This deck of a small quadcopter, 500 a year, clamps four 20 mm wide arms onto a lower plate that locates them, carries the electronics and takes their heat, outdoors up to 50 °C. From the middle between the four arms, y rearward, 4 mm shoulder screws pass at (±27.3, ±56.3) and (±8.2, ±50.5), M2 screws at (±17.8, ±53.4) and canopy M3 screws at (±33.5, -90) and (±33.5, 86); M3 threads are needed at (±15.25, ±15.25), (±17, -32), (±20, -78), (±20, -104), (±17.5, 68.5), (±17.5, 93.5), (0, 64.5), (0, 89.5) and (0, 97.5), and a 16 x 8.2 mm socket drops through at (0, 77), long side along y. Motor wires rise at x ±26 to 34, y ±37 to 44, the lights' wires at x ±23.2 to 25.5, y ±39, and the camera's cores on the aircraft's left at x 27.4, y -80 to -74; the hull leaves 78 mm of width from y = -111 to 103, with corners of 12 mm radius, and one arm can push up with 100 N at its outer screw.

The plate must hold many units, spread heat and clamp the arms, so I cut it from 1.52 mm 5052-H32 sheet. Aluminium conducts the heat away, and a laser cuts the outline and nearly all the holes in one pass.

The sheet is too thin for useful M3 threads. Seventeen 4.2 mm holes take clinch nuts instead, so units can be screwed on without reaching behind. The two at (0, 64.5) and (0, 89.5) stand only 4.25 mm from the edge of the socket's opening, 0.55 mm short of the usual 4.8 mm minimum for M3 clinch nuts. So a steel block fitted to the 16.5 x 8.7 mm opening, with its corners rounded to 1 mm, fills it while they are pressed in; without it, the 2.15 mm web between can bulge into the opening. The block is 1.5 mm thick, so that it doesn't stand above the sheet and foul the press's tools.

The arm screws pass through drilled 4.3 mm holes. The lower plate already locates the arms, and a second close fit would fight it. The M2 screws get 2.8 mm holes for the same reason.

The outline is 76 mm at its widest, which leaves at least 1 mm to the hull on each side. It draws in to 46 mm between y 34 and 44, front and rear, so the motors' and lights' wires can come up beside it, and to 50 mm between y -83 and -71 for the camera's cores. The socket's opening has 0.25 mm of play all round. A 28 mm square window lies near the nose.

The part in CadQuery (millimetres):

```python
"""Upper plate."""

import cadquery as cq

MOTOR_X, MOTOR_Y, SEAM = 144, 92, 118
CORNERS = [(-1, -1), (1, -1), (1, 1), (-1, 1)]  # front right, front left, rear left, rear right
ARM_ANGLE = 17
ARM_BOLTS = (122, 142)
TACK_X = 132
DECK_HOLE = 4.3
TACK_HOLE = 2.8
M3_CLEAR = 3.4
CLINCH_HOLE = 4.2
FIT = 0.25
CANOPY_SCREWS = [(s * 33.5, y) for y in (-90, 86) for s in (-1, 1)]
THUMB_Y = 97.5
PLATE_T = 1.52
PLATE_SIDE, PLATE_R = [(32, 31), (23, 34), (23, 44), (32.5, 47), (32.5, 68)], 2.5
FRONT_DECK = [(25, -71), (25, -83), (38, -85), (38, -95), (25, -109)]
REAR_DECK = [(28, 72), (28, 79), (38, 81), (38, 91), (26, 100), (12, 102.5)]
DECK_WINDOW = ((0, -89), (28, 28))
STACK = [(sx * 15.25, sy * 15.25) for sx, sy in CORNERS]  # 30.5 x 30.5 M3 stack
REGULATOR_Y = -82
REGULATOR_HOLES = [(s * 20, y) for y in (-22, 4) for s in (-1, 1)]
PILLARS = [(-17, -32), (17, -32)]
SOCKET_Y = 77
SOCKET_SIZE = (16, 8.2)
SOCKET_SCREW = 12.5  # a steel block fills the socket's opening while these two nuts are pressed in
MODULE_AT = (17.5, 81)
MODULE_SCREW = 12.5
ARMS = [cq.Location((sx * MOTOR_X, sy * MOTOR_Y, SEAM), (0, 0, 90 + sx * (90 + sy * ARM_ANGLE))) for sx, sy in CORNERS]
ARM_SCREWS = [(arm * cq.Location((x, 0, 0))).toTuple()[0][:2] for arm in ARMS for x in ARM_BOLTS]
TACK_SCREWS = [(arm * cq.Location((TACK_X, 0, 0))).toTuple()[0][:2] for arm in ARMS]
REGULATOR_SCREWS = [(x, REGULATOR_Y + y) for x, y in REGULATOR_HOLES]
SOCKET_SCREWS = [(0, SOCKET_Y + s * SOCKET_SCREW) for s in (-1, 1)]
MODULE_SCREWS = [(sx * MODULE_AT[0], MODULE_AT[1] + sy * MODULE_SCREW) for sx, sy in CORNERS]
DECK_NUTS = STACK + PILLARS + REGULATOR_SCREWS + SOCKET_SCREWS + MODULE_SCREWS


def plate_blank(front, rear):
    """A centre plate: the waisted middle, and what it has ahead of and behind the arms."""
    side = [*front[::-1], *[(x, -y) for x, y in PLATE_SIDE[::-1]], *PLATE_SIDE, *rear]
    outline = side + [(-x, y) for x, y in side[::-1]]
    return cq.Workplane("XY").polyline(outline).close().extrude(PLATE_T).edges("|Z").fillet(PLATE_R)


def window(middle, size, radius):
    """A round-cornered opening through the plate, as a solid to cut."""
    return cq.Workplane("XY").center(*middle).rect(*size).extrude(PLATE_T).edges("|Z").fillet(radius)


result = (
    plate_blank(FRONT_DECK, REAR_DECK)
    .cut(window(*DECK_WINDOW, 5))
    .cut(window((0, SOCKET_Y), (SOCKET_SIZE[1] + 2 * FIT, SOCKET_SIZE[0] + 2 * FIT), 0.8))
    .pushPoints(DECK_NUTS + [(0, THUMB_Y)])
    .circle(CLINCH_HOLE / 2)
    .cutBlind(PLATE_T)
    .pushPoints(CANOPY_SCREWS)
    .circle(M3_CLEAR / 2)
    .cutBlind(PLATE_T)
    .pushPoints(TACK_SCREWS)
    .circle(TACK_HOLE / 2)
    .cutBlind(PLATE_T)
    .pushPoints(ARM_SCREWS)
    .circle(DECK_HOLE / 2)
    .cutBlind(PLATE_T)
)
```
